One crank drives the whole lift of a warehouse vehicle, bolted to the output flange of a planetary reducer. That flange has a 30 mm spigot 5 mm high and five M8 threads on a 60 mm circle, spaced 60° with the sixth place empty; the crank must carry a standard shoulder screw, 20 mm in diameter and 20 long with an M16 × 22 thread, at a throw of 30 mm, for a bearing 16 wide with a 2 mm spacer under it, whose middle lies 35 mm from the flange. Torque is limited to 230 N m and the rod's force to 8 kN, reversing with every lift. The vehicle is built 500 times a year.

A plain disc is the simplest crank here, because the empty sixth place on the bolt circle lies exactly at the 30 mm throw. I turn it from 42CrMo4, 88 in diameter and 25 thick, then drill and tap it. The 25 mm follow from the bearing's place: 35 less half its width and the spacer.

A 30 mm bore centres it on the spigot. Five M8 screws at about 17 kN each and a friction of 0.12 hold 5 × 17 × 0.12 × 30 = 306 N m, above the 230. Their heads sink into 11.5 mm counterbores, so the rod passes over them.

The shoulder screw sits in a 20 mm recess 1.9 deep, which leaves 18.1 mm of shoulder for the bearing and spacer. Below it 23 mm of M16 thread remain for the 22 mm screw. The recess has 4 mm of steel outside it, which sets the disc's diameter.

CAD program (build123d, mm):

```python
"""Crank disc. z outward from the reducer's flange; the pin stands on +x."""

import math
from build123d import *

HEXAGON = (0, 60, 120, 180, 240, 300)
THROW = 30
ROD_PIN_D = 20
ROD_BEARING_W = 16
SPACER_T = 2
CRANK_D, CRANK_T, CRANK_PILOT, CRANK_PIN_SIZE = 88, 25, 30, (20, 16, 22, 30, 14)  # ISO 7379: shoulder, thread and its length, head and its height
LEAD_IN = 0.6  # chamfer at the bore's mouth, on the flange's side


def sin(a):
    return math.sin(math.radians(a))


def cos(a):
    return math.cos(math.radians(a))


def polar(r, a):
    return (r * cos(a), r * sin(a))


def ring_of(r, angles):
    return [polar(r, a) for a in angles]


CLEAR = {3: 3.4, 4: 4.5, 5: 5.5, 6: 6.6, 8: 9, 10: 11}


def turned(*profile):
    """A solid of revolution about z from (radius, z) corners."""
    with BuildPart(mode=Mode.PRIVATE) as body:
        with BuildSketch(Plane.XZ):
            Polygon(*profile, align=None)
        revolve(axis=Axis.Z)
    return body.part


def raised(points, z):
    return [(p[0], p[1], z) for p in points]


CRANK_SCREWS = ring_of(THROW, HEXAGON[1:])
CRANK_CBORE, CRANK_PIN_SEAT = (14, 11.5), CRANK_PIN_SIZE[0] - ROD_BEARING_W - SPACER_T - 0.1

with BuildPart() as disc:
    add(turned((CRANK_PILOT / 2 + LEAD_IN, 0), (CRANK_D / 2, 0), (CRANK_D / 2, CRANK_T), (CRANK_PILOT / 2, CRANK_T), (CRANK_PILOT / 2, LEAD_IN)))
    with Locations(*raised(CRANK_SCREWS, CRANK_T)):
        CounterBoreHole(CLEAR[8] / 2, CRANK_CBORE[0] / 2, CRANK_CBORE[1])
    with Locations((THROW, 0, CRANK_T)):
        CounterBoreHole(CRANK_PIN_SIZE[1] / 2, ROD_PIN_D / 2, CRANK_PIN_SEAT)

result = disc.part
```
